An upright worm between a gearmotor and a bronze wheel must move a barrier's arm, and hold it if power fails halfway. Heights are from the wheel's axis, up positive.

- Wheel: 44 teeth, module 2, 56 mm from the worm's axis; one turn of the worm moves it by one tooth. It pushes along the worm with about 560 N.
- Lower bearing 6005 (25 x 47 x 12) at -71 to -59; upper bearing 6201 (12 x 32 x 10) at 45 to 55.
- Shaft seals: 30 mm at -58 to -51, already in place when the worm is pushed up through it; 10 mm at 61 to 68.
- The motor's 14 mm shaft, with a 5 mm key, enters from below as far as -44.
- A handwheel with a 10 mm bore and a set screw sits on the top end, up to 98.
- Runs in oil at 300 rpm.
- 1,000 a year.

Holding the arm sets the thread. With one start and a pitch diameter of about 23.7 mm, the lead angle is 4.85 degrees, so friction stops the wheel from driving the worm as long as its coefficient stays above about 0.08.

The thread is 27.6 mm across, less than the 30 mm seal, so it passes the lip without cutting it. A short cone then opens the lip onto the 30 mm collar. Necks of 18 mm, below the thread's root, let the cutter run out at both ends.

The lower bearing is pressed on against the collar and takes the downward thrust. At the top the worm slides into its bearing, and a shoulder there takes the upward thrust. The motor's shaft enters a 14 mm bore, and a wider ring at the end of the keyway gives the slotting tool its run-out; the bore is blind, so a broach can't pass through. The handwheel's screw bears on a flat.

I turn it from quenched and tempered 42CrMo4, harden the thread by induction and grind the journals and the lower seal track.

CAD program (CadQuery, mm):

```python
"""Worm."""

import cadquery as cq
from math import cos, pi, radians, tan

MODULE = 2
HELIX = 4.85
PRESSURE = 20
LEAD = pi * MODULE / cos(radians(HELIX))
WORM_D, WORM_ROOT, WORM_L, WORM_NECK, WORM_COLLAR, WORM_RELIEF = 27.6, 18.6, 40, 18, 30, 11
WORM_FLOOR = 1.35  # width of the thread groove at its root
MOTOR_FACE = -74
B6005 = (25, 47, 12)
B6201 = (12, 32, 10)
WORM_FIT = B6005[0] + 0.01
WORM_SLIP = B6201[0] - 0.02
SPIGOT_DEEP = 3
TOP_SEAT = 55
WORM_END = 98
WORM_TIP_D = 10
WORM_FLAT = 18
WORM_FOOT, COLLAR_END = MOTOR_FACE + SPIGOT_DEEP, -WORM_L / 2 - WORM_RELIEF
MOTOR_SHAFT, WORM_BORE_L, WORM_KEYWAY_L, KEY_RELIEF = 14, 32, 21, (19, 3)


def stepped(start, *steps, edge=0.5):
    """Corners of a shaft, from (diameter, end) of each step, or (diameter, end, diameter there) of a lead-in; both ends are chamfered."""
    corners = []
    for d, end, *cone in steps:
        corners += [(d, start), (*(cone or [d]), end)]
        start = end
    (d0, z0), *between, (d1, z1) = dict.fromkeys(corners)
    return [(d0 - 2 * edge, z0), (d0, z0 + edge), *between, (d1, z1 - edge), (d1 - 2 * edge, z1)]


WORM = stepped(WORM_FOOT, (WORM_FIT, WORM_FOOT + B6005[2]), (WORM_COLLAR, COLLAR_END - 3), (WORM_COLLAR, COLLAR_END, WORM_D),
               (WORM_NECK, -WORM_L / 2), (WORM_D, WORM_L / 2), (WORM_NECK, TOP_SEAT - B6201[2]), (WORM_SLIP, TOP_SEAT),
               (WORM_SLIP, TOP_SEAT + 2, WORM_TIP_D + 1), (WORM_TIP_D - 0.03, WORM_END))


def turned(steps):
    """A round piece along z, from (diameter, z) corners that begin and end on its end faces."""
    points = [(0, steps[0][1]), *[(d / 2, z) for d, z in steps], (0, steps[-1][1])]
    return cq.Workplane("XZ").polyline(points).close().revolve(360, (0, 0, 0), (0, 1, 0))


def keyway(bore, width, deep, length):
    return cq.Workplane("XY").box(bore / 2 + deep, width, length, centered=(False, True, False))


start, flank = -4.5 * LEAD, (WORM_D + 2 - WORM_ROOT) / 2 * tan(radians(PRESSURE))
groove = (
    cq.Workplane("XZ")
    .polyline([(WORM_ROOT / 2, -WORM_FLOOR / 2), (WORM_D / 2 + 1, -WORM_FLOOR / 2 - flank),
               (WORM_D / 2 + 1, WORM_FLOOR / 2 + flank), (WORM_ROOT / 2, WORM_FLOOR / 2)])
    .close()
    .sweep(cq.Workplane(obj=cq.Wire.makeHelix(LEAD, LEAD, WORM_ROOT / 2)), isFrenet=True)
)

part = turned(WORM)
for turn in range(9):
    part = part.cut(groove.translate((0, 0, start + turn * LEAD)))

bore = cq.Workplane("XY", origin=(0, 0, WORM_FOOT)).circle(MOTOR_SHAFT / 2).extrude(WORM_BORE_L)
part = part.cut(bore).cut(keyway(MOTOR_SHAFT, 5, 2.3, WORM_KEYWAY_L).translate((0, 0, WORM_FOOT)))

# run-out for the keyway
relief = (
    cq.Workplane("XY", origin=(0, 0, WORM_FOOT + WORM_KEYWAY_L))
    .circle(KEY_RELIEF[0] / 2)
    .extrude(KEY_RELIEF[1])
)
part = part.cut(relief)

# flat for the handwheel's set screw
flat = (
    cq.Workplane("XY", origin=(WORM_TIP_D / 2, 0, WORM_END - WORM_FLAT))
    .box(2, WORM_TIP_D, WORM_FLAT, centered=(True, True, False))
)
result = part.cut(flat)
```
